Splash must not follow an 8 mm gearbox shaft up into a sealed head. Design the part that holds the lip seal and keeps it true to the shaft.

Heights are from the underside of the head's lower plate, z = 0, on the shaft's axis. The plate is 3 mm thick and can be bored as you like. The gearbox sits on its top at z = 3, with an 18 mm pilot that reaches down to z = 0.5. The seal is 8 x 16 x 5 mm. Under the plate, screws leave you a radius of 13 mm, and a disc turning with the shaft has its top at z = -8.5.

The part carries no load beyond locating the gearbox. It has to be watertight in the plate, and the seal must not be able to drop out. Outdoors, 0 to 45 °C, 100 a year.

A lip seal wears unevenly if it sits off the shaft's centre. So one turned part takes both the gearbox's pilot and the seal, with both bores cut in one chucking. It is 6061 aluminium, anodised against the splash.

The 18 mm bore runs from z = 2.8 to 0 and the 16 mm seal bore from there to -5.5. The seal goes in from above and rests on a 1.5 mm web, so it cannot fall out. The web's 10 mm hole clears the shaft by 1 mm.

Outside, the body is 21.94 mm across for a 22 mm bore in the plate, with room for a sealing retaining compound. A 24 mm head, 1.3 mm thick, rests in a recess of the plate and is shut in by the gearbox, with 0.2 mm to spare so that the gearbox still seats on the plate. The lower end is at z = -7, 1.5 mm above the turning disc.

CAD program (CadQuery, mm):

```python
"""Seal boss. One stepped bore centres the gearbox's pilot and the lip seal under it; its head is shut in between plate and gearbox."""

import cadquery as cq

PLATE_T = 3
EDGE = 0.4
PILOT_D = 18
SEAL_D = 16
BOSS_D, BOSS_L, BOSS_PLAY, BOSS_HEAD_D, BOSS_HEAD_T = 22, 7, 0.06, 24, 1.3
BOSS_SEAT_DEPTH = 1.5
BOSS_NECK = PLATE_T - BOSS_SEAT_DEPTH
BOSS_WEB_D, BOSS_SEAL_DEPTH = 10, 5.5


def rims(part, *levels):
    """The circular edges of a turned piece at these (diameter, height) pairs."""
    return part.edges("%CIRCLE").filter(
        lambda e: any(abs(2 * e.radius() - d) < 1e-4 and abs(e.Center().z - z) < 1e-4 for d, z in levels)
    )


top = BOSS_NECK + BOSS_HEAD_T
boss = (
    cq.Workplane("XY", origin=(0, 0, -BOSS_L))
    .circle((BOSS_D - BOSS_PLAY) / 2)
    .extrude(BOSS_NECK + BOSS_L)
    .faces(">Z")
    .workplane()
    .circle(BOSS_HEAD_D / 2)
    .extrude(BOSS_HEAD_T)
    .faces(">Z")
    .workplane()
    .cboreHole(BOSS_WEB_D, PILOT_D, top)
    .cut(cq.Workplane("XY").circle(SEAL_D / 2).extrude(-BOSS_SEAL_DEPTH))
)
boss = rims(boss, (PILOT_D, top), (SEAL_D, 0), (BOSS_D - BOSS_PLAY, -BOSS_L)).chamfer(EDGE)

result = boss
```
